This end shield carries a servo motor's front bearing and bolts the motor to a machine, which needs a 130 mm square flange, a pilot 110 h7 and 6 mm high, and four 9 mm holes on a 145 mm circle at 45 degrees. Measured back from the mounting face, and with angles anticlockwise from the middle of a side as seen from the shaft's end, the frame begins at 12 mm (bore 121 H7, O-ring at its mouth, M6 threads at radius 66.5, at 60 degrees and every 90), the 62 mm bearing lies from 4 to 20 mm and a retainer bears at 18 mm (three M4 screws from the front, radius 36.5, from 0 degrees), while a 102.4 mm seal cover sits at 1.5 mm, flush with the pilot, with a 2.5 mm O-ring round it and three M5 screws at radius 44.5, from 60 degrees, each in a 6 x 1.5 O-ring. The bearing brings 965 N radial and up to 433 N axial, the joints must be watertight, and 20,000 are needed a year.

At 20,000 a year a die casting in A380 pays, and most of the shape can be cored. The flange keeps its full 12 mm where it meets the frame, apart from small cored pockets, and at the mounting bosses. The rest of its corners is a 5 mm web. Behind the cover's recess a 4 mm web and twelve ribs tie the bearing's hub to the spigot.

The faces that locate something are turned from 0.5 mm of stock. Pilot, cover recess and bearing bore are cut from the front, so the shaft runs true to the machine. The spigot, 120.99 mm and 5 mm long, is cut from behind.

The M6 heads sink into counterbores 7 mm deep, 1 mm below the mounting face, with 5 mm of metal under them. The M4 heads sink below the cover's seat. Shallow recesses round the M5 threads take the small O-rings. The large O-ring's groove leaves 1.7 mm of pilot wall over most of its 3.2 mm depth, so the pilot needs care in handling.

The model, in CadQuery:

```python
"""Front shield. z = 0 is the mounting face and z runs toward the shaft's tip, so depths measured back from that face are negative here."""

import math
import cadquery as cq

PITCH = {3: 0.5, 4: 0.7, 5: 0.8, 6: 1}
CLEAR = {3: 3.4, 4: 4.5, 5: 5.5, 6: 6.6}
DRILL_POINT = 140
LEAD = 0.5  # lead-in chamfer of bores and spigots
FRAME_SLIP = 0.01
STOCK = 0.5  # on the machined faces of die castings
DRAFT, CORE_DRAFT, CAST_FILLET = 1.5, 3, 0.8
SQUARE, CORNER = 130, 21
HALF = SQUARE / 2
FLANGE, FLANGE_WEB = 12, 5
MOUNT_R, MOUNT_HOLE, MOUNT_BOSS = 72.5, 9, 10
PILOT_R, PILOT_HIGH = 54.99, 6
PAD_FROM, PAD_TO, PAD_RING = -37.5, 40, 68  # the flange's full thickness, along each side
TIE_R, TIE_ANGLE = 66.5, 60  # four screws M6 at each end of the frame
TIE_SINK_D, TIE_SINK = 11, 7
SPIGOT, SPIGOT_WALL = 5, 3
SPIGOT_CORE_R, SPIGOT_CORE = 63.5, 3
PAD_CORE_R, PAD_CORE_ANGLE, PAD_CORE = 66, 28, 6
SPIGOT_CORES = ((16, TIE_ANGLE - 8), (TIE_ANGLE + 8, 74))  # from and to which angle
HUB_WALL, SHIELD_WEB, SHIELD_RIB, CORED_LEAD = 5, 4, 2.4, 8
COVER_R, COVER_SEAT = 51.2, -1.5
COVER_SCREW_R = 44.5
COVER_SCREW_ANGLE = 60
RIBS = 12
COVER_GLAND = 2.1
COVER_GLAND_DEEP = 3.2
COVER_TAP = 11
SCREW_GLAND_D, SCREW_GLAND_DEEP = 9, 1.15  # for an O-ring 6 x 1.5 round each screw
FRONT_OD = 62
FRONT_WIDE = 16
FRONT_AT = -4
FRONT_BACK = FRONT_AT - FRONT_WIDE
RETAINER_TIP = 41.5
RETAINER_CUP = 2
HUB_BACK = FRONT_BACK + RETAINER_CUP
RETAINER_SCREW_R, RETAINER_SINK_D, RETAINER_SINK = 36.5, 7.5, 4.5
SHOULDER_D = 121


def turn(point, angle):
    """A point (x, y) turned about the origin."""
    x, y = point
    c, s = math.cos(math.radians(angle)), math.sin(math.radians(angle))
    return (x * c - y * s, x * s + y * c)


def circle(radius, count, start=0):
    """Points evenly spaced on a circle."""
    return [turn((radius, 0), start + 360 * k / count) for k in range(count)]


def at(tool, points, z=0):
    """Copies of a solid at points (x, y), at that height."""
    return cq.Workplane().newObject([tool.val().translate(cq.Vector(x, y, z)) for x, y in points])


def slope(angle):
    return math.tan(math.radians(angle))


def section(corners, angle=360):
    """Half a section (radius, z), revolved about z from the x axis."""
    return cq.Workplane("XZ").polyline(corners).close().revolve(angle, (0, 0, 0), (0, 1, 0))


def cone(radius, z0, z1, draft, angle=360):
    """A boss or core pin of that radius at z0, which narrows toward z1."""
    return section([(0, z0), (radius, z0), (radius - abs(z1 - z0) * slope(draft), z1), (0, z1)], angle)


def drilled(size, tap):
    """Depth of the tap drill's full diameter under a thread of that depth."""
    return tap + 2 * PITCH[size]


def tapped(size, tap):
    """A blind tapped hole, from z = 0 down."""
    core, deep = (size - PITCH[size]) / 2, drilled(size, tap)
    return section([(0, 0), (size / 2, 0), (size / 2, -tap), (core, -tap), (core, -deep), (0, -deep - core / slope(DRILL_POINT / 2))])


def pocket_core(face, deep):
    """A drafted core on that face, rounded at its far end."""
    foot = face.outerWire()
    end = foot.offset2D(-deep * slope(CORE_DRAFT), "intersection")[0].translate(cq.Vector(0, 0, deep))
    core = cq.Workplane(obj=cq.Solid.makeLoft([foot, end], True))
    return core.faces(">Z").edges().fillet(CAST_FILLET).val()


def arc_core(radius, width, start, end, z0, z1, draft):
    """A core along an arc, with round ends, which narrows toward z1."""
    wide = width / 2
    slim = wide - abs(z1 - z0) * slope(draft)
    body = section([(radius - wide, z0), (radius + wide, z0), (radius + slim, z1), (radius - slim, z1)], end - start)
    cap = cone(wide, z0, z1, draft, 180)
    first = cap.rotate((0, 0, 0), (0, 0, 1), 180).translate((radius, 0, 0))
    last = cap.translate((radius, 0, 0)).rotate((0, 0, 0), (0, 0, 1), end - start)
    return body.union(first).union(last).rotate((0, 0, 0), (0, 0, 1), start)


TIES = circle(TIE_R, 4, TIE_ANGLE)
MOUNTS = circle(MOUNT_R, 4, 45)
COVER_SCREWS = circle(COVER_SCREW_R, 3, COVER_SCREW_ANGLE)
RETAINER_SCREWS = circle(RETAINER_SCREW_R, 3)


def front_shield_casting():
    back, rim, hub = -FLANGE - STOCK, -FLANGE - SPIGOT - STOCK, HUB_BACK - STOCK
    bore, spigot, floor = FRONT_OD / 2 - STOCK, SHOULDER_D / 2 + STOCK, COVER_SEAT + STOCK

    flange = cq.Sketch().rect(SQUARE, SQUARE).vertices().fillet(CORNER)
    shield = cq.Workplane(origin=(0, 0, STOCK)).placeSketch(flange).extrude(-FLANGE_WEB - STOCK, taper=DRAFT)

    # pads that meet the frame's fins
    outline = (
        cq.Sketch()
        .polygon([(PAD_FROM, 0), (PAD_TO, 0), (PAD_TO, HALF), (PAD_FROM, HALF), (PAD_FROM, 0)])
        .vertices(">X and >Y").fillet(5)
        .reset()
        .vertices("<X and >Y").fillet(1.5)
    )
    pad = cq.Workplane(origin=(0, 0, STOCK)).placeSketch(outline).extrude(back - STOCK, taper=DRAFT)
    for side in range(4):
        shield = shield.union(pad.rotate((0, 0, 0), (0, 0, 1), 90 * side))

    shield = shield.union(at(cone(MOUNT_BOSS, 0, back, DRAFT), MOUNTS))

    # webs from the pads to the bosses
    webs = cq.Workplane().rect(SQUARE - 4, SQUARE - 4).extrude(back, taper=DRAFT)
    shield = shield.union(webs.intersect(cone(PAD_RING, 0, back, DRAFT)))

    shield = shield.union(section([(0, 0), (PILOT_R + STOCK + 0.3, 0), (PILOT_R + STOCK, PILOT_HIGH + STOCK), (0, PILOT_HIGH + STOCK)]))
    shield = shield.union(section([(0, back), (spigot + 0.2, back), (spigot, rim), (RETAINER_TIP + 3.3, rim), (RETAINER_TIP + 2.3, hub), (0, hub)]))

    # the cover's recess and the bearing's bore
    top = PILOT_HIGH + STOCK
    shield = shield.cut(section([(0, top), (COVER_R, top), (COVER_R - STOCK, floor), (bore - 0.7, floor), (bore, hub), (0, hub)]))

    # cored between ribs and screw bosses
    pockets = (
        cq.Sketch()
        .circle(SHOULDER_D / 2 - SPIGOT_WALL)
        .circle(FRONT_OD / 2 + HUB_WALL, mode="s")
        .parray(HALF / 2, 0, 360, RIBS).rect(HALF, SHIELD_RIB, mode="s")
        .reset()
        .parray(COVER_SCREW_R, COVER_SCREW_ANGLE, 360, 3).circle(4.5, mode="s")
        .reset()
        .parray(RETAINER_SCREW_R, 0, 360, 3).circle(5, mode="s")
        .reset()
        .vertices().fillet(1.8)
        .reset()
    )
    deep = COVER_SEAT - SHIELD_WEB - hub
    cores = [pocket_core(face, deep).translate(cq.Vector(0, 0, hub)) for face in pockets.faces().vals()]
    shield = shield.cut(cq.Workplane().newObject(cores))

    # cored outside the spigot, on both sides of each screw
    for start, end in SPIGOT_CORES:
        core = arc_core(SPIGOT_CORE_R, SPIGOT_CORE, start, end, back, back + FLANGE / 2, 4)
        for side in range(4):
            shield = shield.cut(core.rotate((0, 0, 0), (0, 0, 1), 90 * side))

    shield = shield.cut(at(cone(MOUNT_HOLE / 2 - 0.3, STOCK, back, CORE_DRAFT), MOUNTS))
    shield = shield.cut(at(cone(TIE_SINK_D / 2 - 0.4, STOCK, STOCK - TIE_SINK, 4), TIES))
    # leads for the drills
    shield = shield.cut(at(cone(RETAINER_SINK_D / 2 - 0.4, floor, floor - RETAINER_SINK, 4), RETAINER_SCREWS))
    shield = shield.cut(at(cone(CLEAR[4] / 2 - 0.3, hub, hub + CORED_LEAD, 4), RETAINER_SCREWS))
    shield = shield.cut(at(cone((5 - PITCH[5]) / 2 - 0.3, floor, floor - CORED_LEAD, 4), COVER_SCREWS))
    # the pads' other ends are cored from behind
    return shield.cut(at(cone(PAD_CORE / 2, back, -FLANGE_WEB, 4), circle(PAD_CORE_R, 4, PAD_CORE_ANGLE)))


def front_shield_cuts():
    """What the lathe leaves (radius, z): outside and inside from the front, then from behind."""
    gland, recess, bore = COVER_R + COVER_GLAND, COVER_R + 0.1, FRONT_OD / 2 + 0.005
    spigot, step, rim = (SHOULDER_D - FRAME_SLIP) / 2, PILOT_HIGH - COVER_GLAND_DEEP, -FLANGE - SPIGOT
    pilot = [(PILOT_R - LEAD, PILOT_HIGH), (PILOT_R, PILOT_HIGH - LEAD), (PILOT_R, 0)]
    inside = [(gland + 0.3, PILOT_HIGH), (gland, PILOT_HIGH - LEAD), (gland, step), (recess, step), (recess, COVER_SEAT), (bore + LEAD, COVER_SEAT), (bore, COVER_SEAT - LEAD), (bore, HUB_BACK + LEAD)]
    behind = [(bore + LEAD, HUB_BACK), (RETAINER_TIP + 2, HUB_BACK), (RETAINER_TIP + 3, rim), (spigot - LEAD, rim), (spigot, rim + LEAD), (spigot, -FLANGE)]
    return pilot, inside, behind


def make_front_shield():
    pilot, inside, behind = front_shield_cuts()
    face = cq.Workplane("XY")
    seat = cq.Workplane("XY", origin=(0, 0, COVER_SEAT))
    shield = front_shield_casting().intersect(section([(SQUARE, 0), *pilot[::-1], *inside, *behind, (SQUARE, -FLANGE)]))
    shield = shield.copyWorkplane(face).pushPoints(MOUNTS).hole(MOUNT_HOLE)
    shield = shield.copyWorkplane(face).pushPoints(TIES).cboreHole(CLEAR[6], TIE_SINK_D, TIE_SINK)
    shield = shield.copyWorkplane(seat).pushPoints(RETAINER_SCREWS).cboreHole(CLEAR[4], RETAINER_SINK_D, RETAINER_SINK)
    shield = shield.cut(at(tapped(5, COVER_TAP), COVER_SCREWS, COVER_SEAT))
    return shield.copyWorkplane(seat).pushPoints(COVER_SCREWS).circle(SCREW_GLAND_D / 2).cutBlind(-SCREW_GLAND_DEEP)


result = make_front_shield()
```
